Body of a suction thread cutter's head; 1,000 a year. Datum: spindle axis in the plane where two blades meet; x right, y down, z rearward.

- Spindle: two 8 x 16 x 5 mm bearings with an 8 mm spacer, ending at z 34. Its 12 mm crank head starts at z 7.5.
- Back plate at z 34: M3 at x -14 and 21, y ±20; 3 mm dowels at x 3.5, y ±20.
- Fixed blade in front, 44 x 2.5 mm, on M3 at x 20.5, y ±15. A 0.4 mm comb lies on its front, which slopes forward at 12 degrees from x -23.5, z 0, and must end flush.
- Moving blade behind it, 38 mm wide and 1.3 mm thick, stroke ±1.5 mm in y. Its spring reaches z 11, on a carrier 15 mm wide that ends at x 18. A 2 mm felt, glued in from x -15 to -12, wipes the blade's back.
- Air and lint leave to the left, at x -21.
- Carrying screw M6 in the right face, x 27, at y -6, z 24. A cover is held there by M3 at y ±7, z 5.
- Oil is fed from above, by a cup with an M5 thread at x 0, z 5.
- Loads: 60 N on the head; 580 N on the front bearing in a jam at mid-stroke.

Blade seat, bearing bore and dowels must agree closely, so I mill them in one block of 6061-T6. A casting would need the same faces machined. The block is 48 x 52 mm.

From the front, a room 12 mm deep holds crank and spring. It is 42.5 mm wide, 0.75 mm more than the moving blade sweeps at each end. To its left a sill stands between this room and a suction chamber 15 mm deep, open at x -21. The felt on the sill closes the 1.7 mm left behind the moving blade, so most lint never reaches the crank.

The bearings sit in a 15.99 mm bore against a lip open to 13.5 mm, which clears the crank head. In a jam, 580 N on 16 x 5 mm is 7 MPa.

Rails beside the blade leave 44.1 mm for it. They are milled to the same 12 degree slope, 0.4 mm forward, so the comb lies flush. The oil cup's M5 thread goes through the 4.75 mm upper wall. Black anodising protects the outside.

The part in FreeCAD (millimetres):

```python
"""Head housing, on the brief's datum and axes: here UP is +z, rearward in the machine, and REAR is +y, downward."""

import FreeCAD as App
import Part
from FreeCAD import Vector

LEFT = Vector(-1, 0, 0)
REAR = Vector(0, 1, 0)
UP = Vector(0, 0, 1)
DOWN = Vector(0, 0, -1)
SIDES = (-1, 1)
PITCH = {2.5: 0.45, 3: 0.5, 4: 0.7, 5: 0.8, 6: 1, 8: 1.25, 10: 1.5}
DOWEL_PRESS = 0.02


def grid(centre, dx, dy):
    return [(centre[0] + i * dx / 2, centre[1] + j * dy / 2) for i in SIDES for j in SIDES]


def row(count, pitch, middle=0):
    return [middle + (k - (count - 1) / 2) * pitch for k in range(count)]


HEAD_LEFT, HEAD_RIGHT, HEAD_H, HEAD_D, HEAD_R = -21, 27, 52, 34, 2
PIVOT_Y, PIVOT_Z, PIVOT_DEPTH = -6, 24, 12
ROOM_X, ROOM_W, ROOM_DEPTH, ROOM_R = (-12, 15), 42.5, 12, 3  # crank room
NICHE_X, NICHE_W = 18.5, 20  # for the spring's carrier
CHAMBER_X, CHAMBER_DEPTH, SILL_DEPTH = -15, 15, 3
BEARING_D = 16
SEAT_Z = 16
LIP_D = 13.5
SEAT_D, SEAT_LEAD = BEARING_D - 0.01, 0.4  # M7
OIL_Z = 5
BLADE_SCREWS = [(20.5, y) for y in row(2, 30)]
PLATE_SCREWS, PLATE_DOWELS, DOWEL_D, DOWEL_L = grid((3.5, 0), 35, 40), [(3.5, y) for y in row(2, 40)], 3, 10
CAP_SCREWS, CAP_SCREW_Z = row(2, 14), 5
BLADE_THREAD = 9
PLATE_THREAD = 9
CAP_THREAD = 5
FIXED_T = 2.5
FIXED_W = 44
FIXED_BEVEL = (-23.5, 12)
CARRIER_X = (7.5, 13.5, 18)
COMB_T = 0.4
SLOPE = App.Placement(Vector(0, 0, 0), App.Rotation(Vector(0, 1, 0), FIXED_BEVEL[1]), Vector(FIXED_BEVEL[0], 0, 0))  # its z = 0 is the fixed blade's bevel


def holes(points, way, d, depth):
    """Flat-ended holes from each point along a direction."""
    return [Part.makeCylinder(d / 2, depth, Vector(*p), way) for p in points]


def tapped(points, way, d, depth):
    """Blind threads, with the tap drill's hole three pitches deeper."""
    return holes(points, way, d, depth) + holes(points, way, d - PITCH[d], depth + 3 * PITCH[d])


def lead_in(point, way, d, size):
    """A chamfer at the mouth of a bore."""
    return [Part.makeCone(d / 2 + size, d / 2, size, Vector(*point), way)]


def at_z(points, z):
    return [(*p, z) for p in points]


def housing_block():
    block = Part.makeBox(HEAD_RIGHT - HEAD_LEFT, HEAD_H, HEAD_D + FIXED_T, Vector(HEAD_LEFT, -HEAD_H / 2, -FIXED_T))
    corners = [e for e in block.Edges if e.BoundBox.ZLength > 1 and e.CenterOfMass.x > 0]
    return block.makeFillet(HEAD_R, corners)


def bay(x0, x1, width, r, depth, z=0):
    """A pocket between two x, with round corners."""
    pocket = Part.makeBox(x1 - x0, width, depth, Vector(x0, -width / 2, z))
    if r:
        pocket = pocket.makeFillet(r, [e for e in pocket.Edges if e.BoundBox.ZLength > 1])
    return [pocket]


def face_slope(z):
    """All that stands in front of a plane parallel to the fixed blade's bevel."""
    front = Part.makeBox(2 * HEAD_H, 2 * HEAD_H, HEAD_D, Vector(HEAD_LEFT - HEAD_H, -HEAD_H, z - HEAD_D))
    return [front.transformed(SLOPE.toMatrix())]


cuts = bay(HEAD_LEFT, HEAD_RIGHT, FIXED_W + 0.1, 0, FIXED_T, -FIXED_T)  # seat of the fixed blade and the comb
cuts += face_slope(-COMB_T)
cuts += bay(HEAD_LEFT - 10, 0, ROOM_W, 0, SILL_DEPTH)  # way of the moving blade, running into the crank room
cuts += bay(*ROOM_X, ROOM_W, ROOM_R, ROOM_DEPTH)
cuts += bay(CARRIER_X[0], NICHE_X, NICHE_W, ROOM_R, ROOM_DEPTH)
cuts += bay(HEAD_LEFT - 10, CHAMBER_X, ROOM_W, ROOM_R, CHAMBER_DEPTH)  # suction chamber
cuts += holes([(0, 0, 0)], UP, LIP_D, HEAD_D)
cuts += holes([(0, 0, SEAT_Z)], UP, SEAT_D, HEAD_D - SEAT_Z)
cuts += lead_in((0, 0, HEAD_D), DOWN, SEAT_D, SEAT_LEAD)
cuts += holes(at_z(PLATE_DOWELS, HEAD_D), DOWN, DOWEL_D - DOWEL_PRESS, DOWEL_L / 2)
cuts += tapped(at_z(BLADE_SCREWS, 0), UP, 3, BLADE_THREAD)
cuts += tapped(at_z(PLATE_SCREWS, HEAD_D), DOWN, 3, PLATE_THREAD)
cuts += tapped([(HEAD_RIGHT, y, CAP_SCREW_Z) for y in CAP_SCREWS], LEFT, 3, CAP_THREAD)
cuts += tapped([(HEAD_RIGHT, PIVOT_Y, PIVOT_Z)], LEFT, 6, PIVOT_DEPTH)
cuts += holes([(0, -HEAD_H / 2, OIL_Z)], REAR, 5, (HEAD_H - ROOM_W) / 2)  # M5 thread for the oil cup

housing = housing_block()
for tool in cuts:
    housing = housing.cut(tool)

result = housing.removeSplitter()
Part.show(result)
```
